One side frame of a hand trolley has to be stiffened against swaying front to back. Its two posts are 20 mm square, with facing sides 280 mm apart. The open field between them runs from the base rail's top, taken as datum, to the underside of a cross rail at 607 mm. A mast pushes the frame's top, 805 mm above the datum, toward the rear post with up to 380 N. The machine works in wet slurry, and the stiffener must stay within the posts' 20 mm thickness. There is one per machine, so 300 a year.

A diagonal works along its length, so very little steel is needed. I use 6 mm round bar in S235, sloped at 39° and 360 mm long on its axis, from high on the front post to low on the rear one.

Pushed toward the rear post, the frame puts the bar in compression. The bar doesn't reach the frame's corners, so it can take more than the push itself. Its axis meets the posts' axes 300 × tan 39° = 243 mm apart in height. If the posts could turn freely at base and rails, the bar alone would hold the frame, with 380 × 805 / 243 = 1,260 N level, or 1,260 / cos 39° = 1,620 N along its length. That is 57 MPa. The posts are welded and share the push, so the true force is lower. Buckling decides the diameter: with both ends free to turn, a 6 mm bar of this length holds only about 1,000 N. With one end kept from turning it holds about 2,000 N, and here both are welded to far stiffer posts.

Both ends are sawn at the slope's angle, parallel to each other, so that they lie flat on the posts for welding. The ends are 227 mm apart in height, well inside the open field. The bar is painted once it is welded in.

CAD program (CadQuery, mm):

```python
"""Brace, drawn upright along z about its own middle. In the frame it slopes, with that middle 418 mm above the base rail's top."""

import math
import cadquery as cq

LENGTH = 320
POST = 20
BRACE_D = 6
BRACE_SLOPE = 39

BRACE_L = (LENGTH - 2 * POST) / math.cos(math.radians(BRACE_SLOPE))

# Side view of the brace between its two parallel mitres, wider than the rod
rise = BRACE_D * math.tan(math.radians(BRACE_SLOPE))
mitred = (
    cq.Workplane("YZ")
    .polyline([
        (-BRACE_D, -BRACE_L / 2 + rise),
        (BRACE_D, -BRACE_L / 2 - rise),
        (BRACE_D, BRACE_L / 2 - rise),
        (-BRACE_D, BRACE_L / 2 + rise),
    ])
    .close()
    .extrude(BRACE_D, both=True)
)

brace = cq.Workplane("XY").cylinder(2 * BRACE_L, BRACE_D / 2).intersect(mitred)

result = brace
```
